A servo tilts a drone's small camera through two equal cranks of 10 mm, and this piece joins their pins so that both turn alike. The pins are 52.8 mm apart. Each is a screw shoulder of 3 mm diameter, with 2 mm between its seat and its 4.6 mm head. The servo gives at most 0.16 N m, and at both ends of the 90° travel the cranks stand at 45° to the line between the pins. A spring elsewhere takes up play, but each joint should have no more than 0.05 mm. It works inside a dry housing; 3,000 a year.

With the cranks at 45° the force peaks at 0.16 N m / (10 mm × sin 45°) = 23 N, in push or pull. That is little, so accuracy of the two eyes matters more than strength.

I laser-cut a flat bar from 1.5 mm sheet of 5052-H32. It leaves 0.5 mm of side play on the 2 mm shoulders, so the link can't bind if the cranks are slightly out of line. A width of 6 mm covers the screw heads and leaves 1.5 mm beside each eye: 23 N / (2.97 × 1.5 mm²) = 5 MPa. In push the bar would buckle only near 400 N.

A laser-cut hole is too rough and tapered for a pivot. The eyes are cut small and reamed in a jig to 3.03 mm, which also sets their distance. Tumbling takes off the burrs.

CAD program (CadQuery, mm):

```python
"""Tilt link. Joins the servo's horn to the pod's crank as a parallelogram."""

import math
import cadquery as cq

DOME_Z = 35
SERVO_AXIS = (-48, 57)
LINK_W = 6
LINK_T = 1.5
PIN_D = 3
PIN_HOLE = PIN_D + 0.03
LINK_L = math.hypot(SERVO_AXIS[0], SERVO_AXIS[1] - DOME_Z)

link = (
    cq.Workplane("XY")
    .center(LINK_L / 2, 0)
    .slot2D(LINK_L + LINK_W, LINK_W)
    .pushPoints([(-LINK_L / 2, 0), (LINK_L / 2, 0)])
    .circle(PIN_HOLE / 2)
    .extrude(LINK_T)
)

result = link
```
